This wall guides wet fish of up to 100 g down the left side of a chute that slopes 30° and fans out to its outlets. The datum is the first flap's pivot, on the chute's centre line, and sizes run along the stainless floor. That flap's tip swings out to 54 mm, 135 mm uphill. A second flap's tip reaches 174 mm out, 175 mm downhill. A funnel plate meets the wall 262 mm out, from 341 mm downhill. The chute ends on a vertical plate, 415 mm downhill at the floor. At its upper end, 375 mm uphill, the wall closes the lane as far as the centre line, where a matching wall takes over. A splash collar stands on its top edge, 96 mm above the floor. Water flushes it constantly, and 20 are needed a year.

Every joint in this wall would be a place for a fin to catch, so I fold it from one strip. It is 2 mm stainless 304, laser cut, with five bends. The sheet's thickness lies outward, so the sizes hold at the face that the fish touch.

The upper lane's face is 60 mm from the centre line, which leaves the first flap's tip about 6 mm. From 45 mm uphill of the pivot the wall slants out to 178 mm, and stays there from 115 to 205 mm downhill, 4 mm clear of the second flap. It then slants to 262 mm for the funnel plate. These slants turn by 33 and 36°, so a fish is steered and not stopped.

The fifth bend is square and closes the upper end, 1 mm short of the centre line. The height is 96 mm throughout, to carry the collar. The lower end is cut at 30° to lie on the vertical plate.

CAD program (build123d, mm):

```python
"""Left chute wall, as seen looking uphill. The origin lies on the floor at the centre line, 245 mm uphill of the first flap's pivot; x runs to the right, y uphill and z square to the floor."""

import math
from build123d import *

def sin(degrees):
    return math.sin(math.radians(degrees))


def cos(degrees):
    return math.cos(math.radians(degrees))


def outline(points):
    """A face through points (x, y); (x, y, r) rounds that corner."""
    face = Face(Wire.make_polygon([p[:2] for p in points]))
    for x, y, r in (p for p in points if len(p) > 2):
        face = face.fillet_2d(r, [face.vertices().sort_by_distance((x, y, 0))[0]])
    return face


def prism(face, z0, z1, plane=Plane.XY, mode=Mode.ADD):
    """A face, or an outline's points, drawn on a plane and extruded from z0 to z1."""
    face = outline(face) if isinstance(face, list) else face
    extrude(plane.offset(z0) * face, amount=z1 - z0, dir=plane.z_dir, mode=mode)


def folded(path, t):
    """Section of a bent sheet. The path is one face and the sheet lies to its left. Inside radius t, or a corner's third value."""
    points, sides = [Vector(p[:2]) for p in path], []
    aheads = [(b - a).normalized() for a, b in zip(points, points[1:])]
    lefts = [Vector(-a.Y, a.X) for a in aheads]
    for offset in (0, t):
        edges, last = [], points[0] + lefts[0] * offset
        for k in range(1, len(points) - 1):
            hand = math.copysign(1, aheads[k - 1].cross(aheads[k]).Z)
            r = (path[k][2] if len(path[k]) > 2 else t) + (t if hand > 0 else 0)
            centre = points[k] - aheads[k - 1] * r * math.tan(math.radians(aheads[k - 1].get_angle(aheads[k])) / 2) + lefts[k - 1] * hand * r
            a, b, c = (centre + n * (offset - hand * r) for n in (lefts[k - 1], (lefts[k - 1] + lefts[k]).normalized(), lefts[k]))
            edges += [Edge.make_line(last, a)] if (a - last).length > 1e-6 else []
            edges.append(Edge.make_three_point_arc(a, b, c))
            last = c
        sides += [*edges, Edge.make_line(last, points[-1] + lefts[-1] * offset)]
    return Face(Wire([*sides, *(Edge.make_line(points[k], points[k] + lefts[k] * t) for k in (0, -1))]))


TILT = 30
BED = Pos(0, 845, 971) * Rot(TILT, 0, 0)
SHEET = 2
LANE_X = 1215
LANE = 60
LANE_END = 130
OUTLET_Y = 415
CHUTE_Z, CHUTE_H = -287, 96  # the floor's place under the conveyor that drops the fish, which has the same tilt (BED); the wall's height
CHUTE = BED * Pos(LANE_X, 0, CHUTE_Z)
CHUTE_END = (OUTLET_Y + SHEET - CHUTE.position.Y) / cos(TILT)
OUTER_WALL = [(262, -700), (262, -580), (178, -450), (178, -360), (LANE, -200), (LANE, LANE_END), (1, LANE_END)]
path = OUTER_WALL
hand = -1

points = [(hand * x, y) for x, y in path]
with BuildPart() as wall:
    prism(folded(points[::-hand], SHEET), 0, CHUTE_H)
    split(bisect_by=Plane((0, CHUTE_END, 0), z_dir=(0, cos(TILT), -sin(TILT))), keep=Keep.TOP)

result = wall.part
```
